- Floor of a robot hand; carries the roll spindle's housing and the roll motor.
- Datum: roll axis at the top face; x to the rear.
- Side plates at y = ±20 mm, from x = -30.5 to 57.5; the floor may stand out 2 mm. Holes 3 mm down: 3.4 mm at x = -12.5 and 53.5; 3 mm dowels at -22.5 and 43.5. A 6 mm bar joins the plates at x = 53.5, 19 mm above the floor.
- Housing: 16 mm barrel through the floor, 28 mm flange on top, M3 screws at y = ±11.
- Motor stands on top, behind the housing: 33 mm round case, shaft 7 mm off centre and 35 mm from the roll axis, 9 mm boss. M3 screws on a 12 mm radius, at 60°, 180° and 300° from the shaft.
- Switch below: M2 screws at x = -24.5, y = ±4.75, adjustable 0.7 mm.
- Load: 440 N down at the housing.
- 300 a year.

Where the motor sits is the main question. With its shaft on the centre line, the case would either run into the housing's flange (28 - 16.5 = 11.5 mm, against 14) or reach x = 58.5, through the bar that joins the side plates. I turn the motor 60° about its shaft. The shaft moves to x = 34.5, y = -6.1 and the case centres at x = 31, y = 0. It then clears the flange by 0.5 mm, the bar by 3 mm and each side plate by 3.5 mm.

The plate is 88 by 40 by 6 mm, laser-cut from 6061. Both long edges are milled, because the side plates locate on them. Each edge has two pressed 3 mm dowels for position and two M3 threads for clamping.

For strength I count only the strip under the flange, less the bore, 12 mm wide: 440 × 40 / 4 / 72 = 61 MPa. The switch holes are 3.4 mm for M2 screws, which gives the 0.7 mm of adjustment.

The part in CadQuery (millimetres):

```python
"""Hand floor. z = 0 is its underside; the brief's datum, at the top face, is at z = 6."""

import math
import cadquery as cq

ROLL_OFFSET = 9.5  # the roll axis lies in front of the pitch axis
WALL_T = 6
PLATE_T = 5
TIGHT = 0.03  # of a pin, a rod or a bush in its hole
EDGE = 0.3
LEAD_IN = 0.4
PITCH = {3: 0.5}
CLEAR = {3: 3.4}
SMALL_OFFSET = 7
SMALL_BOSS = 9
SMALL_RING = 12
SMALL_HOLES = (60, 180, 300)
SWITCH_HOLES = 9.5
LEVER_HINGE = (-8.6, 7.6)
LEVER_REACH = 16
LEVER_RISE = 3.4
LEVER_LIFT = 12.5
LEVER_ROLLER = 4.8
LEVER_PRESSED = 9
SWITCH_FLOAT = 3.4
HAND_OUT = 25
HAND_IN = HAND_OUT - PLATE_T
FACE_U = -34
HAND_REAR = 48
HAND_FRONT = FACE_U - WALL_T
HAND_FLOOR_DOWELS = (-32, 34)
HAND_FLOOR_SCREWS = (-22, 44)
ROLL_MOTOR_CLOCK = 60
MODULE = 1
GEAR_TEETH = 56
PINION_TEETH = 14
HOUSING_D = 16
HOUSING_SCREWS = 22
SPINDLE_FLANGE = 24
PIN_D = 3
DOWEL_HOLE = 6.5
SCREW_D = 3
SCREW_HOLE = 7


def polar(r, angle):
    return cq.Vector(r * math.cos(math.radians(angle)), r * math.sin(math.radians(angle)))


def roller_at(turn):
    """The middle of a switch's roller, with the lever pressed so far."""
    angle = LEVER_LIFT - turn
    return cq.Vector(*LEVER_HINGE) + polar(LEVER_REACH, angle) + polar(LEVER_RISE, angle + 90)


def switch_distance(lobe):
    """From a cam's axis to the switch's screws, so that this lobe trips it short of its stop."""
    pressed = roller_at(LEVER_PRESSED)
    return round(pressed.y + math.sqrt((lobe + LEVER_ROLLER / 2) ** 2 - pressed.x**2), 1)


ROLL_SIDE = polar(SMALL_OFFSET, ROLL_MOTOR_CLOCK).y
ROLL_PINION = cq.Vector(math.sqrt((MODULE * (GEAR_TEETH + PINION_TEETH) / 2) ** 2 - ROLL_SIDE**2), -ROLL_SIDE)  # from the roll axis


def ring(radius, angles):
    return [polar(radius, a) for a in angles]


def face_holes():
    """Where the roll gearmotor's face screws lie; its shaft stands at the pinion."""
    middle = ROLL_PINION - polar(SMALL_OFFSET, -ROLL_MOTOR_CLOCK)
    return [middle + p for p in ring(SMALL_RING, [a - ROLL_MOTOR_CLOCK for a in SMALL_HOLES])]


def edge_holes(profile, xs):
    """Blind holes in both edges of the plate, from half a profile of (radius, depth)."""
    bore = (
        cq.Workplane("XY", origin=(0, 0, WALL_T / 2))
        .polyline([(r, HAND_IN - depth) for r, depth in profile])
        .close()
        .revolve(360, (0, 0, 0), (0, 1, 0))
    )
    pair = bore.union(bore.mirror("XZ"))
    tools = cq.Workplane("XY")
    for u in xs:
        tools = tools.union(pair.translate((u + ROLL_OFFSET, 0, 0)))
    return tools


HOUSING_SPOTS = ring(HOUSING_SCREWS / 2, (90, 270))
ROLL_SWITCH = -switch_distance(SPINDLE_FLANGE / 2)
SWITCH_SPOTS = [(ROLL_SWITCH, -SWITCH_HOLES / 2), (ROLL_SWITCH, SWITCH_HOLES / 2)]

piece = (
    cq.Workplane("XY")
    .box(HAND_REAR - HAND_FRONT, 2 * HAND_IN, WALL_T, centered=(False, True, False))
    .translate((HAND_FRONT + ROLL_OFFSET, 0, 0))
    .faces(">Z")
    .workplane(origin=(0, 0, 0))
    .tag("top")
    .cskHole(HOUSING_D, HOUSING_D + 2 * LEAD_IN, 90)
    .workplaneFromTagged("top")
    .pushPoints(HOUSING_SPOTS)
    .hole(SCREW_D)
    .workplaneFromTagged("top")
    .pushPoints(SWITCH_SPOTS)
    .hole(SWITCH_FLOAT)
    .workplaneFromTagged("top")
    .pushPoints([ROLL_PINION])
    .cskHole(SMALL_BOSS, SMALL_BOSS + 2 * LEAD_IN, 90)
    .workplaneFromTagged("top")
    .pushPoints(face_holes())
    .hole(CLEAR[3])
)

# blind holes for pressed dowels
pin = PIN_D - TIGHT
mouth = PIN_D + 2 * EDGE
dowel_profile = [
    (0, 0),
    (mouth / 2, 0),
    (pin / 2, (mouth - pin) / 2),
    (pin / 2, DOWEL_HOLE),
    (0, DOWEL_HOLE + 0.3 * pin),
]

# tapped holes, with the drill running on under the thread
core = SCREW_D - PITCH[SCREW_D]
drilled = SCREW_HOLE + 3 * PITCH[SCREW_D]
screw_profile = [
    (0, 0),
    (SCREW_D / 2, 0),
    (SCREW_D / 2, SCREW_HOLE),
    (core / 2, SCREW_HOLE),
    (core / 2, drilled),
    (0, drilled + 0.3 * core),
]

result = piece.cut(edge_holes(dowel_profile, HAND_FLOOR_DOWELS)).cut(edge_holes(screw_profile, HAND_FLOOR_SCREWS))
```
